The gear that swings a prosthetic thumb lies half open at the wrist, under a cosmetic glove. Please design its guard. Measure along the swing axis from the wrist plate's face, and angles about that axis, with 0° toward the little finger and 90° toward the back of the hand.

The gear is 24 mm across and sits 2 to 5 mm from the plate. Its pinion meshes at 20°, so that side must stay open; the sector from 150° to 310° is exposed. From 5 mm onward the thumb's cradle turns about the axis through 95°, and its corners sweep a radius of 9.7 mm. The plate has an M2 thread at radius 16.4 mm, 298°. It is 6 mm thick, and from 150° to 250° its edge is free and runs at radius 14 mm.

So that the glove lies smoothly, stay within radius 15 mm except at the screw, and within 12 mm of the plate. The only loads are knocks and the pull of the glove. Some grease will reach it. 60 a year.

The guard is a part-turn shell round the gear, with one screw. For 60 light pieces with an overhanging lip I sinter it in PA12, which needs no mould and doesn't mind grease.

It spans 148° to 312°, a little more than the exposed sector, and leaves the pinion free. The wall is 1.4 mm with an outside radius of 14, so the inside clears the gear by 0.6 mm.

It stands 10 mm off the plate and closes with a 1.4 mm end wall. That wall stops at a radius of 10.2, which lets the cradle's corners pass with 0.5 mm. The outer edge is rounded 2 mm for the glove.

The lug is a 6.4 mm disc, 3 mm thick, that merges with the wall at 298°, with a 2.2 mm hole for the M2 screw.

Without a key, only friction keeps the hood from turning about that screw: 200 N x 0.2 x 2 mm is 0.08 N m, so a knock of some 5 N at 230°, 15 mm from the screw, turns it, and 2° brings the wall onto the gear. So the wall has a tab on its outside from 160° to 240°, from 3 mm above the plate's face to 3 mm below it, with an outside radius of 15 mm and, where it laps the plate's edge, an inside radius of 14.1. The edge stops the hood after 0.1 mm, which leaves 0.5 mm to the gear and 0.4 to the cradle's corners. The tab's long outer edges are rounded 0.5 mm for the glove.

Outward, only friction and the glove hold the hood; it has some 9° to turn before its end by the screw reaches the cradle's corners.

CAD program (CadQuery, mm):

```python
"""Gear hood. x runs along the swing axis, which lies at y = -16, z = -10; the wrist plate's face is at x = 14.
Angles run from +y (toward the little finger) to +z (the back of the hand)."""

import math
import cadquery as cq

X = (1, 0, 0)


def polar(r, angle, centre=(0, 0)):
    return centre[0] + r * math.cos(math.radians(angle)), centre[1] + r * math.sin(math.radians(angle))


SWING_AXIS = (-16, -10)
HOOD_R, HOOD_WALL, HOOD_END, HOOD_ARC, HOOD_EYE = 14, 1.4, 24, (148, 312), 10.2
HOOD_SCREW, HOOD_LUG = polar(16.4, 298, SWING_AXIS), 2.8
PLATE_X = (8, 14)
HOOD_TAB_ARC, HOOD_TAB_X, HOOD_TAB_R = (160, 240), (11, 17), (14.1, 15)  # laps the plate's edge, so that a knock can't turn the hood onto the gear


def radial(angle):
    """Workplane (x, radius) through the swing axis at an angle."""
    return cq.Workplane(cq.Plane(origin=(0, *SWING_AXIS), xDir=X, normal=(0, *polar(1, angle + 90))))


first, last = HOOD_ARC
inner = HOOD_R - HOOD_WALL
hood = (
    radial(first)
    .moveTo(PLATE_X[1], inner)
    .lineTo(PLATE_X[1], HOOD_R)
    .lineTo(HOOD_END - 2, HOOD_R)
    .tangentArcPoint((HOOD_END, HOOD_R - 2), relative=False)
    .lineTo(HOOD_END, HOOD_EYE)
    .lineTo(HOOD_END - HOOD_WALL, HOOD_EYE)
    .lineTo(HOOD_END - HOOD_WALL, inner)
    .close()
    .revolve(last - first, (0, 0), (1, 0))
)

root = HOOD_R - HOOD_WALL / 2  # the tab starts inside the wall
tab = (
    radial(HOOD_TAB_ARC[0])
    .moveTo(HOOD_TAB_X[0], HOOD_TAB_R[0])
    .lineTo(PLATE_X[1], HOOD_TAB_R[0])
    .lineTo(PLATE_X[1], root)
    .lineTo(HOOD_TAB_X[1], root)
    .lineTo(HOOD_TAB_X[1], HOOD_TAB_R[1] - 0.5)
    .tangentArcPoint((HOOD_TAB_X[1] - 0.5, HOOD_TAB_R[1]), relative=False)
    .lineTo(HOOD_TAB_X[0] + 0.5, HOOD_TAB_R[1])
    .tangentArcPoint((HOOD_TAB_X[0], HOOD_TAB_R[1] - 0.5), relative=False)
    .close()
    .revolve(HOOD_TAB_ARC[1] - HOOD_TAB_ARC[0], (0, 0), (1, 0))
)

lug = (
    cq.Workplane("YZ")
    .workplane(offset=PLATE_X[1])
    .moveTo(*HOOD_SCREW)
    .circle(HOOD_LUG + 0.4)
    .moveTo(*HOOD_SCREW)
    .circle(1.1)
    .extrude(3)
)

result = hood.union(tab).union(lug)
```
